Lift drive, motor side. A cross bar 31.8 mm wide holds the lead screw's two bearings in a 26 mm seat that is open underneath. Your plate goes under the bar, keeps the bearings in, and carries the motor.

From the screw axis: M6 screws enter the bar at 24 mm to each side. The motor's spindle is 76.2 mm behind, parallel to the screw. A short chain below the plate joins the two, and must be tightened by moving the motor up to 3 mm further back. The motor stands on top with a 48 mm nose and four M4 threads on a 40 mm circle. Its 12.7 mm spindle points down and needs an extra bearing against the chain's pull, 28.6 x 7.9 mm.

The screw pushes down on the plate with up to 1,500 N through the bearings' outer rings. The chain pulls 150 N. Yearly need: one.

The thrust sets the thickness. Half of 1,500 N at a 24 mm lever is 18 N·m. Even if only 6 mm of metal ahead of the screw's opening and 6 mm behind it worked, 9.5 mm plate would see about 100 MPa. 6061-T6 carries that.

For tightening, the whole plate slides. The M6 holes are slots 6.6 mm wide with 3 mm of travel, and the screw's opening is a 20 mm slot of the same travel, still narrower than the 26 mm bearings it holds in. The front edge lies 18.9 mm ahead of the screw axis, so it still covers the bar after sliding back. Friction under two M6 screws holds the 150 N.

The spindle bearing's seat is 7.9 mm deep from the top, over a 1.6 mm lip with a 25 mm hole. The motor's nose then covers it. The plate is 64 mm wide and ends 25 mm behind the spindle, just beyond the nose. Outline and slots are laser cut, and the seat is milled to fit.

The part in CadQuery (millimetres):

```python
"""Motor plate. Closes the screw's bearing seat and carries the lift motor; its origin lies on top, on the screw's axis."""

import math
import cadquery as cq

IN = 25.4
SIDES = (-1, 1)
CLEARANCE = {3: 3.4, 4: 4.5, 5: 5.5, 6: 6.6, 8: 9, 10: 11}
LEAD_IN = 0.4  # chamfer at the mouth of a seat and on what is pressed into it
SEAT_PRESS = 0.015  # a bearing's seat is so much under its size; a flange or a cover holds the bearing in it
NOSE_PCD = 40


def pitch_radius(pitch, teeth):
    return pitch / 2 / math.sin(math.pi / teeth)


def centre_distance(pitch, n1, n2, links):
    """The distance at which a chain of so many links lies taut on its two sprockets."""
    distance = links * pitch / 4
    for _ in range(30):
        slope = math.asin((pitch_radius(pitch, n1) - pitch_radius(pitch, n2)) / distance)
        distance = (links - (n1 + n2) / 2 - (n1 - n2) * slope / math.pi) * pitch / 2 / math.cos(slope)
    return distance


BAR_W = 1.25 * IN
SCREW_HOLE = 20
LIFT_PITCH = IN / 4
LIFT_TEETH = 16
LIFT_LINKS = 40
MOTOR_SETBACK = centre_distance(LIFT_PITCH, LIFT_TEETH, LIFT_TEETH, LIFT_LINKS)
MOUNT_T, MOUNT_W, MOUNT_TAIL, MOUNT_SCREWS, MOUNT_CORNER = 3 / 8 * IN, 64, 25, 24, 8
MOUNT_SLIDE = 3  # the plate slides to the rear in slots to tighten the chain
SPINDLE_BEARING_OD, SPINDLE_BEARING_W, SPINDLE_HOLE = 1.125 * IN, 5 / 16 * IN, 25  # R8 bearing

plate = (
    cq.Workplane("XY", origin=(0, -BAR_W / 2 - MOUNT_SLIDE, -MOUNT_T))
    .box(MOUNT_W, MOUNT_SLIDE + BAR_W / 2 + MOTOR_SETBACK + MOUNT_TAIL, MOUNT_T, centered=(True, False, False))
    .edges("|Z")
    .fillet(MOUNT_CORNER)
)

MOUNT_SLOTS = [(0, SCREW_HOLE), *((side * MOUNT_SCREWS, CLEARANCE[6]) for side in SIDES)]

for x, width in MOUNT_SLOTS:
    plate = plate.cut(
        cq.Workplane("XY", origin=(x, -MOUNT_SLIDE / 2, 0))
        .slot2D(MOUNT_SLIDE + width, width, 90)
        .extrude(-MOUNT_T)
    )

# the bearing's seat is the largest bore in the top face
plate = (
    plate.faces(">Z")
    .workplane(origin=(0, MOTOR_SETBACK, 0))
    .cboreHole(SPINDLE_HOLE, SPINDLE_BEARING_OD - SEAT_PRESS, SPINDLE_BEARING_W)
    .faces(">Z")
    .edges("%CIRCLE")
    .edges(cq.selectors.RadiusNthSelector(-1))
    .chamfer(LEAD_IN)
    .faces(">Z")
    .workplane(origin=(0, MOTOR_SETBACK, 0))
    .polarArray(NOSE_PCD / 2, 45, 360, 4)
    .hole(CLEARANCE[4])
)

result = plate
```
